- Turns a pushrod's pull into rotation of a drone's left elevon, 25 degrees each way.
- Datum: hinge line at the first hinge; x outboard, y aft, z up.
- Pushrod's ball: centre at x = −16, about 30 mm straight below the hinge line. It is 9 mm wide along x with a 3.1 mm bore, and is held from its outboard side.
- Elevon's underside: 0.45 mm plastic skin, 14.7 mm below the hinge line at y = 1.5 and rising 6.3 degrees aft.
- Two 2 mm plywood ribs lie behind the skin, centred at x = ±4.5.
- Nothing may show from above.
- Pull and push: 80 N at the peak and 33 N in lasting use, nearly along y.
- Outdoors, in the airstream.
- 20 a year.

The skin is only 0.45 mm thick, so the pull has to be spread and led to the ribs. A sintered PA12 horn, glued on from below, does this in one piece and leaves the top clean.

The base is 29.5 × 36 mm and 1.5 mm thick. It follows the 6.3 degree slope and reaches from beyond the ball's middle to 8 mm outboard of the hinge, so it covers both ribs. The pull acts about 18 mm below the bond: 80 × 18 = 1440 N mm, or 1.4 N m. The bare skin yields beside the ribs, and the web stands inboard of both, so the nearer rib takes nearly all of this on its 2 mm edge: 1440 ÷ (2 × 36² ÷ 6) = 3.3 MPa at the ends of the base. That asks for roughened faces and a tough epoxy; pull and push one bonded horn with 80 N before the rest are glued.

A 5 mm web stands against the ball's outboard face, at x = −11.5. It widens from a 9 mm eye to 31 mm at the base, because bending grows toward the elevon. The eye has a 3.2 mm hole for an M3 screw. Beside the hole (9 − 3.2) × 5 = 29 mm² remain, so the direct stress is 2.8 MPa. The ball's centre is 4.5 + 2.5 = 7 mm from the middle of the web, which also bends the eye sideways: 80 × 7 = 560 N mm on 5.8 × 5² ÷ 6 = 24 mm³ adds 23 MPa. The sum of 26 MPa is well below the 45 MPa or so at which sintered PA12 breaks, which is enough for a peak load but not for 80 N at every stroke. The lasting 33 N makes 26 × 33 ÷ 80 = 11 MPa, a quarter of the breaking stress, which such a plastic commonly bears for millions of strokes. The ball stands to one side of the web, which makes the horn handed.

The part in CadQuery (millimetres):

```python
"""Left elevon horn.

Drawn about the hinge line, with y aft and z up; x = 0 lies 80 mm inboard of the first hinge.
"""

import math
import cadquery as cq

SEAM = 0.12  # half of the bond line between two skins
ROOT_X = 170
KINK_X = 550
CRANK_X = 1350
TRAILING_EDGE = 2.6
CAMBER, REFLEX_RUN = (0.015, 0.05), (0.3, 0.7)  # the hump, and the rise of the flat tail that trims the wing at any payload; the shares of chord that lead into it
INNER = (CAMBER, ((ROOT_X, -324, 325, 71), (KINK_X, -165, 330, 57), (CRANK_X, 170, 518, 42)))
HINGE_Y = 200
HINGE_SWEEP = 16
ELEVON_X = (551, 1237)
WEB_AHEAD = 20
NOSE_GAP = 1.4
HINGE_AT = (80, 345, 660)
HORN_T = 5
SERVO_U = 52
SERVO_AHEAD = 75
SERVO_Z = 12
SERVO_ARM = 24
LINK_U = 12
LINK_RISE = 4
BALL_W = 9
BAY_MID = (-8, -9)


def sin(angle):
    return math.sin(math.radians(angle))


def cos(angle):
    return math.cos(math.radians(angle))


def tan(angle):
    return math.tan(math.radians(angle))


def frame(origin, z, x):
    return cq.Location(cq.Plane(origin, x, z))


def point(at, x=0, y=0, z=0):
    """The place of a point given in the frame at."""
    return cq.Vector((at * cq.Location((x, y, z))).toTuple()[0])


def about(size, middle=0):
    return middle - size / 2, middle + size / 2


def station(panel, x):
    """Leading edge, trailing edge and thickness of a panel at x."""
    rows = panel[1]
    a, b = next(((a, b) for a, b in zip(rows, rows[1:]) if x <= b[0]), rows[-2:])
    return [p + (q - p) * (x - a[0]) / (b[0] - a[0]) for p, q in zip(a[1:], b[1:])]


def foil_point(panel, x, v, side):
    """A point v squared of the chord behind the leading edge: NACA four-digit thickness on a reflexed camber line."""
    lead, trail, thick = station(panel, x)
    chord, (hump, rise), (start, flat) = trail - lead, panel[0], REFLEX_RUN
    u = v * v
    half = 5 * thick * (0.2969 * v - 0.126 * u - 0.3516 * u**2 + 0.2843 * u**3 - 0.1036 * u**4) + (TRAILING_EDGE / 2 - SEAM) * u
    blend = min(max((u - start) / (flat - start), 0), 1)
    camber = chord * (hump * 9.48 * u / flat * max(1 - u / flat, 0) ** 3 - rise * (1 - u) * blend**2 * (3 - 2 * blend))
    return cq.Vector(x, lead + (chord - 0.6) * u, camber + side * (half + SEAM))


def foil_at(panel, x, y):
    lead, trail, _ = station(panel, x)
    return math.sqrt((y - lead) / (trail - lead))


def skin_z(panel, x, y, side):
    return foil_point(panel, x, foil_at(panel, x, y), side).z


def half_depth(x, y):
    return (skin_z(INNER, x, y, 1) - skin_z(INNER, x, y, -1)) / 2


def hinge_y(x, ahead=0):
    return HINGE_Y + (x - KINK_X) * tan(HINGE_SWEEP) - ahead / cos(HINGE_SWEEP)


def hinge_point(x, ahead=0):
    """On the hinge line or ahead of it, in the plane of the wing's rising tail."""
    return cq.Vector(x, hinge_y(x, ahead), CAMBER[1] * (hinge_y(x, ahead) - station(INNER, x)[1]))


HINGE_PLAN, HINGE_WAY = cq.Location((KINK_X, HINGE_Y, 0), (0, 0, HINGE_SWEEP)), hinge_point(CRANK_X) - hinge_point(KINK_X)
HINGE = frame(hinge_point(KINK_X), HINGE_WAY.cross(hinge_point(KINK_X) - hinge_point(KINK_X, WEB_AHEAD)), HINGE_WAY)


def servo_frame():
    """On the wing's underside below the servo's output: x along the hinge, y aft along the skin, z into the wing."""
    spots = [point(HINGE, SERVO_U + BAY_MID[0], -SERVO_AHEAD + v) for v in about(40, BAY_MID[1])]
    front, back = (point(HINGE.inverse, p.x, p.y, skin_z(INNER, p.x, p.y, -1)).z for p in spots)
    slope = (back - front) / 40
    return HINGE * cq.Location((SERVO_U, -SERVO_AHEAD, (front + back) / 2 - slope * BAY_MID[1]), (math.degrees(math.atan(slope)), 0, 0))


SERVO = servo_frame()
HORN_BALL = point(SERVO * cq.Location((LINK_U, 0, SERVO_Z - SERVO_ARM), (LINK_RISE, 0, 0)), 0, SERVO_AHEAD)


def elevon_size(u):
    """Nose radius and chord, square to the hinge."""
    p = point(HINGE_PLAN, u)
    (x0, _, y0, _), (x1, _, y1, _) = INNER[1][1:]
    slope = (y1 - y0) / (x1 - x0)
    r0, r1 = (half_depth(x, hinge_y(x)) - NOSE_GAP for x in ELEVON_X)
    return r0 + (r1 - r0) * (p.x - ELEVON_X[0]) / (ELEVON_X[1] - ELEVON_X[0]), (y0 + slope * (p.x - x0) - p.y) / (cos(HINGE_SWEEP) + slope * sin(HINGE_SWEEP))


def make_elevon_horn():
    """Bonded under the elevon, over the ribs of its first hinge"""
    ball = point(HINGE.inverse, *HORN_BALL.toTuple())
    r, chord = elevon_size(HINGE_AT[0] - 8)
    under = cq.Location((0, r * sin(6), -r * cos(6) - 0.1), (math.degrees(math.atan((r - TRAILING_EDGE / 2) / (chord - 2))), 0, 0))
    face = ball.x + BALL_W / 2
    pad = cq.Workplane(cq.Plane(under * cq.Location((face - 10, 9, -1.5)))).box(
        HINGE_AT[0] + 8 - (face - 10), 45 - 9, 1.5, centered=False
    )
    root = [point(under, 0, v, -1).toTuple()[1:] for v in (42, 11)]
    arm = (
        cq.Workplane("YZ", origin=(face, 0, 0))
        .polyline([(ball.y - 2, ball.z + 3), (ball.y + 1, ball.z - 4), *root])
        .close()
        .extrude(HORN_T)
        .moveTo(ball.y, ball.z)
        .circle(4.5)
        .extrude(HORN_T)
        .moveTo(ball.y, ball.z)
        .circle(1.6)
        .cutThruAll()
    )
    return pad.union(arm)


result = make_elevon_horn()
```
